- 160 a year, for the wheel suspension of an indoor vehicle.
- Sits on top of a coil spring and passes its force to a nut on an M16 rod that runs through the spring.
- The spring is 70 mm outside, 52 mm inside, of 9 mm wire, with closed ends.
- The nut is 24 mm across flats. It is turned to set the spring's force, so the cap must stay centred and let the rod through freely.
- Force 1.7 kN at rest, up to 2.7 kN at full bump.
- A fixed rail lies 42 mm above the spring's end; nuts on the rod take 28 mm of that.

A plain washer would carry the force but let the spring wander off the rod, so the cap needs a spigot as well as a flange. Both are round about one axis, and I turn the piece from S355 bar, drill it and part it off.

The 50 mm spigot enters the 52 mm spring by 14 mm, beyond the first coil. The flange is 70 mm wide, like the spring, and 6 mm thick, which leaves 8 mm free between the nuts for adjustment. The coil presses 5.5 mm outside the spigot; at 2.7 kN that bends the flange's root with only 16 MPa.

The bore is 16.5 mm and 20 mm long, so the cap stays nearly square to the rod while the nut is turned. Small chamfers let it enter the spring. Zinc plating suits a face on which a nut rubs, where paint would wear off.

The model, in CadQuery:

```python
"""Spring cap."""

import cadquery as cq

EDGE = 0.5  # lead-in chamfer of turned and bored faces
SPRING_D = 70
SPRING_CAP, SPRING_CAP_BORE = [(50, -14, 0), (SPRING_D, 0, 6)], [(16.5, -14, 6)]


def make_spring_cap():
    (spigot_d, spigot_z0, spigot_z1), (flange_d, flange_z0, flange_z1) = SPRING_CAP
    bore_d = SPRING_CAP_BORE[0][0]
    return (
        cq.Workplane("XY", origin=(0, 0, flange_z0))
        .circle(flange_d / 2)
        .extrude(flange_z1 - flange_z0)
        .faces("<Z")
        .edges()
        .chamfer(EDGE)
        .faces("<Z")
        .workplane()
        .circle(spigot_d / 2)
        .extrude(spigot_z1 - spigot_z0)
        .faces("<Z")
        .workplane()
        .hole(bore_d)
        .faces("<Z or >Z")
        .edges()
        .chamfer(EDGE)
    )


result = make_spring_cap()
```
